Technicians free a power plug inside a crowded server tray by hooking a fingertip into this grip and pulling with up to 30 N; it must survive 90 N. It hangs from a round plastic bar, 2.8 mm thick and 6.7 mm long between the cheeks of a release lever, with a 1 mm gap behind the bar, and has to swing out of the way of neighbouring cables. Touch points in these trays are blue. Parts there see up to 105 °C, and 100,000 grips are needed a year.

The 1 mm gap rules out anything thick, and the grip must give way to cables, so I use a strip of blue polyester film, 0.3 mm thick and 6.5 mm wide. It is cut by laser, formed hot, threaded round the bar and welded to itself.

At 90 N each side of the loop carries 45 N over 1.95 mm², which is 23 MPa, well within what the film bears. The lap beside the bar is about 3.5 mm long, so the weld sees 2 MPa in shear.

The strip wraps the bar with 0.1 mm of play, so the loop swings freely. From there the sides open at 25 degrees, curve back and close in a round end. This makes a loop about 25 mm long overall and 11 mm wide inside, enough to hook with a fingertip. As a plain strip with a lap, it needs no mould, only a forming block.

The model, in FreeCAD:

```python
"""Pull loop."""

from math import cos, radians, sin
import FreeCAD as App
import Part
from FreeCAD import Vector

play = 0.1
eye_d = 2.8
loop_w, loop_t, loop_lap, loop_open, loop_close, loop_r = 6.5, 0.3, 5, 25, 9, 23
loop_eye = eye_d / 2 + play
loop_start = (
    loop_lap * cos(radians(loop_open)) - (loop_eye + loop_t / 2) * sin(radians(loop_open)),
    -loop_lap * sin(radians(loop_open)) - (loop_eye + loop_t / 2) * cos(radians(loop_open)),
)


def loop_runs():
    """Outer lap, eye, side, finger end, side, and the inner lap, which is welded to the outer."""
    opens, closes = radians(loop_open), radians(loop_close)
    half = (loop_eye + loop_t / 2) * cos(opens) + loop_lap * sin(opens) + (loop_r + loop_t / 2) * (cos(closes) - cos(opens)) - sin(closes)
    end_r = (half - (loop_t + 0.02) / 2 / cos(opens)) / cos(closes) - loop_t / 2
    side = (-loop_open - loop_close, loop_r)
    return [loop_lap, (2 * loop_open - 180, loop_eye), loop_lap, side, 1, (2 * loop_close - 180, end_r), 1, side, loop_lap - 1.5]


def strip(start, heading, runs, thick):
    """The section of a bent strip whose middle line leaves start at heading."""
    x, z = start
    h = radians(heading)
    middle = [(x, z, h)]
    for run in runs:
        if isinstance(run, tuple):
            # a bend, as two chords: to its middle and to its end
            angle, radius = run
            turn = radians(angle) / 2
            steps = [(2 * (radius + thick / 2) * sin(abs(turn) / 2), turn)] * 2
        else:
            steps = [(run, 0)]
        for length, turn in steps:
            x += length * cos(h + turn / 2)
            z += length * sin(h + turn / 2)
            h += turn
            middle.append((x, z, h))

    left = [Vector(x - thick / 2 * sin(h), 0, z + thick / 2 * cos(h)) for x, z, h in middle]
    right = [Vector(x + thick / 2 * sin(h), 0, z - thick / 2 * cos(h)) for x, z, h in middle]

    section = []
    for points in (left, right[::-1]):
        if points is not left:
            section.append(Part.LineSegment(left[-1], points[0]))
        section.append(Part.LineSegment(points[0], points[1]))
        for bend, mid, end, flat in zip(points[1::3], points[2::3], points[3::3], points[4::3]):
            section.append(Part.Arc(bend, mid, end))
            section.append(Part.LineSegment(end, flat))
    section.append(Part.LineSegment(right[0], left[0]))
    return Part.Face(Part.Wire([curve.toShape() for curve in section]))


section = strip(loop_start, 180 - loop_open, loop_runs(), loop_t)
loop = section.translated(Vector(0, -loop_w / 2, 0)).extrude(Vector(0, loop_w, 0))

result = loop
Part.show(result)
```
